This is the load-carrying body of an underwater pool cleaner; 30,000 a year. x runs forward, z up from the floor under the rear axle.

- Four stub axles with 10 x 16 mm press spigots: x 0 and 270, z 101, shoulders at y ±150. Worst load is 100 N on one wheel, 30 mm outboard.
- Gear train each side at z 141: motor shaft at x 59, 8 mm idler pin at 135, 17 mm bush at 211.
- Brushes of 52.5 mm radius turn about x 319, z 50.
- A filter canister, 156 x 226 mm below its rim, hangs centred on x 181. Its bottom lies at z 36; a foot and the seal bead round its inlet reach down to z 34. The inlet spans x 214.5 to 243.5, y ±92.
- A sealed motor block, tilted 45°, lies behind the canister.
- The nose passes on a 200 N lift at (318.5, ±25) and (338, ±60), z 141, and at both side walls, x 290, z 201.5.
- The cable's clamp also passes on a 200 N lift, at (311, -76) and (333, -76), z 138. A support between the brushes takes 80 N rearward at z 50, and passes it on at (294, 0) and (331, 0) under the hood.
- Pool water and sun. Lifted out, it must drain.

Everything hangs on this piece, so I make it one deep tub, moulded in ASA for sun and chlorine, with 3.5 mm walls. The rim above z 208, the foot of the cheeks beside the brushes and the top of the bulkhead thin to about 2 mm. The walls lean 0.6° to leave the core; slides form the bosses on the sides and tail.

The axle bosses are the worst spot. 100 N acts 38 mm from the middle of the 16 mm spigot, so the bore sees about 6 x 3,800 / (10 x 16²) + 100 / (10 x 16) = 9.5 MPa. That suits ASA. Crossed ribs tie each boss to the wall.

A bulkhead parts the canister's chamber from the brushes. Ahead of it the floor steps up to a hood at z 104, just over blades that reach 102.5. Two ribs, each cut to a V, carry the motor block, so it finds its place without adjustment. The inlet has lips down to 14 mm above the floor and a spigot that rises into the canister. Six 14 mm holes drain the tub.

The model, in build123d:

```python
"""Chassis."""

import math
from build123d import *

SIDES = (-1, 1)  # right, left
DRAFT = 1
DEEP_DRAFT = 0.6  # deep walls, ribs, pegs and cored holes
SKIN = 2.5  # wall of the covers
FAR = 200  # a reach that clears the body's half width
BODY_SCREW = dict(d=4.2, long=16, pilot=3.3, clear=4.6, boss=9)
SMALL_SCREW = dict(d=3.5, long=13, pilot=2.8, clear=3.9, boss=7.5)
BOARD_SCREW = dict(d=2.9, long=9.5, pilot=2.3, clear=3.2, boss=6.5)
TYRE_R = 101
WHEELBASE = 270
REAR_AXLE, FRONT_AXLE = (0, TYRE_R), (WHEELBASE, TYRE_R)
MODULE = 2
RING_TEETH, PINION_TEETH, LINK_TEETH, IDLER_TEETH = 86, 15, 36, 40
GEAR_W, GEAR_WEB, GEAR_Y = 8, 3, 137
PINION_OFFSET = MODULE * (RING_TEETH - PINION_TEETH) / 2
LINK_OFFSET = MODULE * (LINK_TEETH + IDLER_TEETH) / 2
DRIVE_ANGLE, BRUSH_ANGLE = 34, -46  # where the pinions lie, seen from the rear and the front axle; they mesh with a toothed ring in each wheel


def polar(centre, r, angle):
    return (centre[0] + r * math.cos(math.radians(angle)), centre[1] + r * math.sin(math.radians(angle)))


DRIVE_AXIS = polar(REAR_AXLE, PINION_OFFSET, DRIVE_ANGLE)
LAY_AXIS = polar(FRONT_AXLE, PINION_OFFSET, 180 - DRIVE_ANGLE)
IDLER_ANGLE = -math.degrees(math.acos(min((WHEELBASE / 2 - DRIVE_AXIS[0]) / LINK_OFFSET, 1)))
IDLER_AXIS = polar(DRIVE_AXIS, LINK_OFFSET, IDLER_ANGLE)
BRUSH_AXIS = polar(FRONT_AXLE, PINION_OFFSET, BRUSH_ANGLE)
PRESS = 0.08
JOURNAL_D = 14.9
PANEL_HUB_Y = 157.5
IDLER_PIN_D = 8
IDLER_PIN_Y = 130.2
AXLE_SPIGOT_D = 10
AXLE_SPIGOT = 16
AXLE_BOSS_Y = 150
SHAFT_BUSH = dict(d=8, outer=10, long=10, flange=15, lip=1)
LAY_BUSH = dict(d=15, outer=17, long=12, flange=23, lip=1)
LAY_BUSH_Y = GEAR_Y + (GEAR_W - GEAR_WEB) / 2 - 0.4 - LAY_BUSH["lip"]
BRUSH_BOSS_Y = 156
SUPPORT_SCREW_X = 294
SUPPORT_POST, SUPPORT_POST_D = (331, 123), 8.4  # x and top of the post that stands in the hood, ahead of the brush axis
COVER_SCREWS, BRACKET_Z = [(26, 139), (76, 139)], 237
WELL_Y = 149.5
TAIL = [(-45, 243), (-58, 224), (-62, 207), (-62, 95)]
PANEL_SCREWS = [(-28, 138, WELL_Y), (-15, 84, WELL_Y), (48, 82, WELL_Y), (300, 152, PANEL_HUB_Y), (226, 66, PANEL_HUB_Y), (330, 100, PANEL_HUB_Y)]
NOSE_SCREWS = [(318.5, 25), (338, 60)]
NOSE_POST_Z = 141
NOSE_LUG = (290, 201.5)
ROLLER_Y = 100
TAIL_SCREW_Z = (112, 202)
TUB_WALL, TUB_Z, TUB_Y, TUB_REAR_X, TUB_FRONT_X = 3.5, 27, 131, -47, 345
FLOOR_LINE = [(-60, 72), (15, 36), (84, 34), (145, TUB_Z), (360, TUB_Z)]
RIM_LINE = [(-60, 212), (-38, BRACKET_Z), (124, BRACKET_Z), (200, 229), (258, 218), (269, 218), (274, 212), (296, 205.5), (300, 184), (335, 135), (360, 135)]
BULKHEAD_X, HOOD_Z, HOOD_RAMP = (262.4, 267.5), 104, (312, 36)  # ramp: where the hood starts to rise, and its angle
GUIDE_RIB_X, GUIDE_RIB_Z = (122, 190), 100
CRADLE_X, CRADLE_Y, CRADLE_T, CRADLE_Z = (-8, 52), 60, 2, 92  # two ribs in whose V the motor block lies
CHEEK_CUT = [(318, 20), (360, 20), (360, 85), (338, 40)]
NOTCH_HALF, NOTCH_Z = 50, 102
INLET_W, INLET_X, INLET_Z, LIP_T = 245, (217, 243), 14, 2.5
SPIGOT_X, SPIGOT_HALF, SPIGOT_Z, SPIGOT_T, FUNNEL_CORED_Y = (215, 243), 91.5, 48, 2.4, 101
SCRAPER_T = 2
SCRAPER_GRIP = 0.5
DRAIN_X = 180
DRAIN_Y = 60
DRAIN_D = 14
DRAIN_PITCH = 20
DRAIN_SCREW_X = 156
DRAIN_SPIGOT_D = 5.5
DRAIN_SPIGOT = 1.25
CABLE_D = 7
CABLE_SLOT = (-122, 204)
ANCHOR_AT = (322, -62, 138)
ANCHOR_WAIST_D = 10.5
CLAMP_Y = -76
CLAMP_SPAN = 22
CLAMP_SQUEEZE = 0.4
FLOAT_PEG_D, FLOAT_PEG_H, FRONT_PEGS = 7, 20, (287, 55)
BAY_DRAIN, BAY_DRAIN_D = (271.5, 118), 6  # the float bay drains through the hood at both rear corners
DECK_Z = 208
DECK_LEDGE = 1.3
DECK_SCREW_X, DECK_SCREW_Z = (20, 215), 211.8
BASKET_X = (106, 256)
BASKET_HALF = 110
BASKET_Z = (39, 219)
BASKET_WALL = 2.2
BASKET_GAP = 0.8
BLOCK_TILT = 45
BLOCK = Location((REAR_AXLE[0], 0, REAR_AXLE[1]), (0, -BLOCK_TILT, 0))
BLOCK_X, BLOCK_HALF, BLOCK_R, BLOCK_FLOOR, BLOCK_RIM, BLOCK_WALL = (-16, 94), 90, 12, -38, 16, 3.5
CARRIER_ARM = 27


def tan(degrees):
    return math.tan(math.radians(degrees))


def oblong(x0, x1, y0, y1, r=0):
    return [(x0, y0, r), (x1, y0, r), (x1, y1, r), (x0, y1, r)]


def outline(points, z=0, grow=0):
    """A closed wire through anticlockwise points (x, y, corner radius), its sides moved out by grow (one figure, or one a side)."""
    n, spots = len(points), [Vector(p[0], p[1], z) for p in points]
    grow = list(grow) if isinstance(grow, (list, tuple)) else [grow] * n
    ways = [(spots[(k + 1) % n] - spots[k]).normalized() for k in range(n)]
    ends = []
    for k, p in enumerate(points):
        a, b, sine = ways[k - 1], ways[k], ways[k - 1].cross(ways[k]).Z
        corner = spots[k] + (a * grow[k] - b * grow[k - 1]) / sine
        if len(p) > 2 and p[2]:
            r = max(p[2] + math.copysign(1, sine) * min(grow[k - 1], grow[k]), 0.4)
            back = r * abs(sine) / (1 + a.dot(b))
            ends.append((corner - a * back, corner + (b - a).normalized() * (math.hypot(r, back) - r), corner + b * back))
        else:
            ends.append((corner,))
    edges = []
    for here, there in zip(ends, ends[1:] + ends[:1]):
        edges += [Edge.make_three_point_arc(*here)] if len(here) > 1 else []
        edges.append(Edge.make_line(here[-1], there[0]))
    return Wire(edges)


def tapered(points, z0, z1, draft=DRAFT, grow=0, at=Plane.XY, level=None):
    """An extrusion from z0 to z1 that narrows toward z1 by draft (one angle, or one a side). The outline holds at level, or else at z0; grow moves its faces out."""
    if not draft:
        return at * Solid.extrude(Face(outline(points, z0, grow)), (0, 0, z1 - z0))
    drafts = draft if isinstance(draft, (list, tuple)) else [draft] * len(points)
    level, way = z0 if level is None else level, math.copysign(1, z1 - z0)
    loft = Solid.make_loft([outline(points, z, [grow / math.cos(math.radians(d)) - (z - level) * way * tan(d) for d in drafts]) for z in (z0, z1)], ruled=True)
    flat = lambda face: Face(Wire.make_polygon([e @ 0 for e in face.outer_wire().order_edges()]))
    return at * Solid(Shell([flat(f) if f.geom_type == GeomType.BSPLINE and f.is_planar else f for f in loft.faces()]))


def peg(x, y, z0, z1, d, draft=DRAFT, at=Plane.XY):
    """A round boss or core pin, d across at z0, that narrows toward z1."""
    base = Plane((x, y, z0), x_dir=(1, 0, 0), z_dir=(0, 0, z1 - z0))
    return at * (Solid.make_cone(d / 2, d / 2 - abs(z1 - z0) * tan(draft), abs(z1 - z0), base) if draft else Solid.make_cylinder(d / 2, abs(z1 - z0), base))


def pilot(x, y, mouth, floor, screw, at=Plane.XY):
    """The cored hole for a thread-forming screw; it has its size half way along the thread."""
    return peg(x, y, mouth, floor, screw["pilot"] + (screw["long"] - 3) * tan(DEEP_DRAFT), DEEP_DRAFT, at)


def turned(profile):
    """A profile (radius, z) revolved about Z."""
    with BuildPart() as round_part:
        with BuildSketch(Plane.XZ):
            Polygon(*profile, align=None)
        revolve(axis=Axis.Z)
    return round_part.part


def across(points, y0=-FAR, y1=FAR, grow=0):
    """A side outline (x, z) drawn across the robot."""
    return tapered(points, -y1, -y0, 0, grow, Plane.XZ)


def both(shapes):
    """Shapes of one side and their mirror images."""
    return [*shapes, *(s.mirror(Plane.XZ) for s in shapes)]


def common(first, *others):
    for other in others:
        first = Compound((first & other).solids())
    return first


CARRIER_SCREWS = [(DRIVE_AXIS[0] + s * CARRIER_ARM, DRIVE_AXIS[1]) for s in SIDES]
DECK_SCREWS = [(x, DECK_SCREW_Z) for x in DECK_SCREW_X]
CLAMP_SCREWS = [(ANCHOR_AT[0] + s * CLAMP_SPAN / 2, CLAMP_Y) for s in SIDES]
HOOD_POSTS = [*((x, s * y, NOSE_POST_Z) for s in SIDES for x, y in NOSE_SCREWS), *((x, y, ANCHOR_AT[2]) for x, y in CLAMP_SCREWS)]


def wall_y(z):
    """The outer face of the chassis' side wall."""
    return TUB_Y + (z - TUB_Z) * tan(DEEP_DRAFT)


def tub(x0, x1, inset, z0, r=0):
    plan = [(x0, inset - TUB_Y, r), (x1, inset - TUB_Y), (x1, TUB_Y - inset), (x0, TUB_Y - inset, r)]
    return tapered(plan, z0, 250, -DEEP_DRAFT, level=TUB_Z)


def chassis_side(inset=0):
    """The side outline from the floor up past the rim."""
    return across([*FLOOR_LINE, (FLOOR_LINE[-1][0], 260), (FLOOR_LINE[0][0], 260)], grow=-inset)


def under_hood(lift=0):
    x, angle = HOOD_RAMP
    return across([(240, 0), (380, 0), (380, HOOD_Z + (380 - x) * tan(angle)), (x, HOOD_Z), (240, HOOD_Z)], grow=lift)


def over_rim(lift=0):
    return across([*RIM_LINE, (RIM_LINE[-1][0], 300), (RIM_LINE[0][0], 300)], grow=-lift)


def over_funnel(lift=0):
    """All that lies over the slope from the left end of the inlet's mouth up to the spigot."""
    start, end = SPIGOT_HALF - 1, INLET_W / 2 + 1
    return tapered([(start, TUB_Z + lift), (end, INLET_Z + 1 + lift), (end, TUB_Z + TUB_WALL + lift), (start, TUB_Z + TUB_WALL + lift)], INLET_X[0] - 1, INLET_X[1] + 1, 0, at=Plane.YZ)


FINE = BASKET_WALL + BASKET_GAP  # the canister's outside is this much larger all round than the BASKET sizes
BLOCK_PLAN = oblong(*BLOCK_X, -BLOCK_HALF, BLOCK_HALF, BLOCK_R)


def block_shell(grow, top):
    return tapered(BLOCK_PLAN, top, BLOCK_FLOOR - grow, DRAFT, grow, level=BLOCK_RIM)


side, floor, hood = Plane.XZ, TUB_Z + TUB_WALL, HOOD_Z + TUB_WALL
wall, rim = lambda z: wall_y(z) - TUB_WALL / 2, TUB_WALL - DECK_LEDGE
with BuildPart() as chassis:
    add(common(tub(TUB_REAR_X, TUB_FRONT_X, 0, 20, 8), chassis_side()))
    add([over_rim(), across(CHEEK_CUT), common(tub(TUB_REAR_X + TUB_WALL, BULKHEAD_X[0], TUB_WALL, 20, 8 - TUB_WALL), chassis_side(TUB_WALL)),
         tapered(oblong(BULKHEAD_X[1], 370, TUB_WALL - wall_y(hood), wall_y(hood) - TUB_WALL), HOOD_Z, 250, -DEEP_DRAFT, level=hood) - under_hood(TUB_WALL),  # float bay
         common(tapered(oblong(BULKHEAD_X[1] - 1.2, 370, TUB_WALL - TUB_Y - 0.5, TUB_Y + 0.5 - TUB_WALL), 160, 10, -DEEP_DRAFT, level=HOOD_Z), under_hood()),  # brush hood
         tub(TUB_REAR_X + rim, BULKHEAD_X[0], rim, DECK_Z, 8 - rim),  # ledge for the deck
         tapered([(-NOTCH_HALF, NOTCH_Z, 5), (NOTCH_HALF, NOTCH_Z, 5), (NOTCH_HALF + 1.6, 250), (-NOTCH_HALF - 1.6, 250)], -60, -40, 0, at=Plane.YZ)], mode=Mode.SUBTRACT)  # notch for the jet
    # inlet: lips under the floor, a slot for the scraper, and the spigot that enters the canister
    mouth, slot = oblong(*INLET_X, -INLET_W / 2, INLET_W / 2, 1), INLET_X[0] - LIP_T
    spigot = oblong(*SPIGOT_X, -SPIGOT_HALF, SPIGOT_HALF, 4)
    inner = [tapered(mouth, TUB_Z + 1, INLET_Z, DRAFT, LIP_T) - tapered(mouth, TUB_Z + 2, INLET_Z - 1, -DRAFT, level=TUB_Z),
             tapered(oblong(slot - SCRAPER_T - LIP_T, slot + 1, -INLET_W / 2 - 1.8, INLET_W / 2 + 1.8), TUB_Z + 1, INLET_Z), tapered(spigot, floor - 1, SPIGOT_Z, level=BASKET_Z[0])]
    ramp = tapered([(BASKET_HALF, GUIDE_RIB_Z - 16), (BASKET_HALF + 10, GUIDE_RIB_Z + 1), (BASKET_HALF, GUIDE_RIB_Z + 1)], *BASKET_X, 0, at=Plane.YZ)
    inner += both([tapered(oblong(x - 0.8, x + 0.8, BASKET_HALF + 1.2, TUB_Y - 2), floor - 1, GUIDE_RIB_Z, (1.2, DEEP_DRAFT, 0, DEEP_DRAFT), level=GUIDE_RIB_Z) - ramp for x in GUIDE_RIB_X])  # guide the canister
    inner += both([over_funnel(), common(tapered(oblong(*CRADLE_X, CRADLE_Y - CRADLE_T / 2, CRADLE_Y + CRADLE_T / 2), CRADLE_Z, TUB_Z, -DEEP_DRAFT), chassis_side(1)) - BLOCK * block_shell(BLOCK_WALL + 0.03, BLOCK_RIM + 40)])
    x, y, z = ANCHOR_AT
    posts = [peg(x, y, top, hood - 1, BODY_SCREW["boss"] + 0.2, -DRAFT) for x, y, top in HOOD_POSTS] + [peg(SUPPORT_POST[0], 0, SUPPORT_POST[1] + TUB_WALL, hood - 1, SUPPORT_POST_D + 6, -DRAFT)]
    posts.append(tapered(oblong(CLAMP_SCREWS[0][0], CLAMP_SCREWS[1][0], CLAMP_Y - 1.2, CLAMP_Y + 1.2), z, hood - 1, -DEEP_DRAFT) - peg(x, z, 0, FAR, ANCHOR_WAIST_D - CLAMP_SQUEEZE, 0, side))  # saddle for the cable's anchor
    inner += [post - under_hood(TUB_WALL / 2) for post in posts]
    inner += both([peg(*FRONT_PEGS, hood - 1, hood + FLOAT_PEG_H, FLOAT_PEG_D + 0.8, DEEP_DRAFT)]
                  + [peg(DRAIN_SCREW_X, DRAIN_Y + k * DRAIN_PITCH, z0, z1, d) for k in SIDES
                     for z0, z1, d in ((floor - 1, BASKET_Z[0] - FINE - 1, BOARD_SCREW["boss"]), (TUB_Z + 1, TUB_Z - DRAIN_SPIGOT, DRAIN_SPIGOT_D))])
    inner.append(peg(SUPPORT_SCREW_X, 0, hood - 1, HOOD_Z + BODY_SCREW["long"], BODY_SCREW["boss"]))
    outer = [peg(x, z, wall(z), y - SKIN, BODY_SCREW["boss"] + 0.6, DRAFT, side) for x, z, y in PANEL_SCREWS]
    outer += [peg(x, z, wall(z), AXLE_BOSS_Y, AXLE_SPIGOT_D + 7, DRAFT, side) for x, z in (REAR_AXLE, FRONT_AXLE)]
    outer += [tapered([(x + a, z + b) for a, b in rib], wall(z), AXLE_BOSS_Y - 4, leans, at=side) for x, z in (REAR_AXLE, FRONT_AXLE)
              for rib, leans in (([(-1.2, -20), (1.2, -20), (1.2, 20), (-1.2, 20)], (35, DRAFT, 35, DRAFT)), ([(-20, -1.2), (20, -1.2), (20, 1.2), (-20, 1.2)], (DRAFT, 35, DRAFT, 35)))]
    outer += [peg(*LAY_AXIS, wall(LAY_AXIS[1]), LAY_BUSH_Y, LAY_BUSH["outer"] + 6.5, DRAFT, side), peg(*IDLER_AXIS, wall(IDLER_AXIS[1]), GEAR_Y - 0.4, IDLER_PIN_D + 7, DRAFT, side)]
    outer += [peg(*BRUSH_AXIS, wall(BRUSH_AXIS[1]) + 0.5, BRUSH_BOSS_Y, SHAFT_BUSH["outer"] + 6.5, DRAFT, side)]
    outer += [tapered(oblong(x - 6, x + 6, BRACKET_Z - TUB_WALL, BRACKET_Z), wall(BRACKET_Z), y + 5, (DRAFT, DRAFT, 0, DRAFT), at=side) for x, y in COVER_SCREWS]
    outer += [peg(-ROLLER_Y, z, TUB_REAR_X + 0.5, TAIL[-1][0] + SKIN, BODY_SCREW["boss"], DRAFT, Plane.YZ) for z in TAIL_SCREW_Z]
    add(inner + both(outer))
    holes = [pilot(x, z, y - SKIN, wall(z) + 1, BODY_SCREW, side) for x, z, y in PANEL_SCREWS]
    holes += [turned([(0, -AXLE_SPIGOT - 1), (AXLE_SPIGOT_D / 2, -AXLE_SPIGOT - 1), (AXLE_SPIGOT_D / 2, -0.5), (AXLE_SPIGOT_D / 2 + 0.5, 0), (0, 0)]).moved(Location((x, -AXLE_BOSS_Y, z), (90, 0, 0))) for x, z in (REAR_AXLE, FRONT_AXLE)]
    holes += [peg(*DRIVE_AXIS, GEAR_Y, TUB_Y - 5, JOURNAL_D + 1.4, DEEP_DRAFT, side), peg(*LAY_AXIS, LAY_BUSH_Y, TUB_Y - 5, LAY_BUSH["outer"], 0, side), peg(*LAY_AXIS, LAY_BUSH_Y, LAY_BUSH_Y - 0.5, LAY_BUSH["outer"] + 0.8, 45, side)]
    holes += [peg(*IDLER_AXIS, GEAR_Y, IDLER_PIN_Y, IDLER_PIN_D - PRESS, 0, side), peg(*IDLER_AXIS, GEAR_Y - 0.4, GEAR_Y - 0.9, IDLER_PIN_D + 0.7, 45, side)]
    seat = BRUSH_BOSS_Y - SHAFT_BUSH["long"] + SHAFT_BUSH["lip"]
    holes += [peg(*BRUSH_AXIS, BRUSH_BOSS_Y, seat, SHAFT_BUSH["outer"], 0, side), peg(*BRUSH_AXIS, seat, TUB_Y - 5, SHAFT_BUSH["outer"] - 0.3, DEEP_DRAFT, side)]
    holes += [peg(x, z, TUB_Y - 5, TUB_Y + 4, SMALL_SCREW["clear"], 0, side) for x, z in (*CARRIER_SCREWS, *DECK_SCREWS, NOSE_LUG)]
    holes += [pilot(-ROLLER_Y, z, TAIL[-1][0] + SKIN, TUB_REAR_X + 5, BODY_SCREW, Plane.YZ) for z in TAIL_SCREW_Z]
    holes += [peg(x, y, BRACKET_Z - 4, BRACKET_Z + 1, SMALL_SCREW["clear"], 0) for x, y in COVER_SCREWS]
    holes.append(tapered(oblong(*INLET_X, FUNNEL_CORED_Y, INLET_W / 2 - 0.5, 1), floor + 0.5, INLET_Z, DRAFT) & over_funnel(LIP_T))
    holes += [peg(*FRONT_PEGS, HOOD_Z, hood + FLOAT_PEG_H - 2, FLOAT_PEG_D - 3, DEEP_DRAFT), peg(*BAY_DRAIN, HOOD_Z, hood, BAY_DRAIN_D, 0)]
    holes += [peg(DRAIN_X, DRAIN_Y + k * DRAIN_PITCH, TUB_Z, floor, DRAIN_D, 0) for k in (-1, 0, 1)] + [pilot(DRAIN_SCREW_X, DRAIN_Y + k * DRAIN_PITCH, TUB_Z - DRAIN_SPIGOT, BASKET_Z[0], BOARD_SCREW) for k in SIDES]
    x, top = SUPPORT_POST
    centre = [pilot(SUPPORT_SCREW_X, 0, HOOD_Z, HOOD_Z + BODY_SCREW["long"] - 2, BODY_SCREW), peg(x, 0, top, HOOD_Z, SUPPORT_POST_D + 0.2, -2), peg(x, 0, top, top + TUB_WALL, BODY_SCREW["clear"], 0)]
    centre += [pilot(x, y, top, top + 1.5 - BODY_SCREW["long"], BODY_SCREW) for x, y, top in HOOD_POSTS] + [peg(x, y, HOOD_Z, top - 1 - BODY_SCREW["long"], 5) for x, y, top in HOOD_POSTS if x < ANCHOR_AT[0]]
    centre += [tapered(spigot, TUB_Z, SPIGOT_Z + 1, DRAFT, -SPIGOT_T, level=BASKET_Z[0])]
    (y, z), r = CABLE_SLOT, CABLE_D / 2 + 0.5
    centre.append(tapered([(y - r, z - r, 3), (y + r, z - r, 3), (y + r + 0.5, 225), (y - r - 0.5, 225)], BULKHEAD_X[0], BULKHEAD_X[1] + 1, 0, at=Plane.YZ))  # the supply lead is laid in from above
    centre.append(tapered(oblong(slot - SCRAPER_T + SCRAPER_GRIP, slot, 1.1 - INLET_W / 2, INLET_W / 2 - 1.1, 0.5), TUB_Z, INLET_Z - 1, -0.5))
    add(both(holes) + centre, mode=Mode.SUBTRACT)

result = chassis.part
```
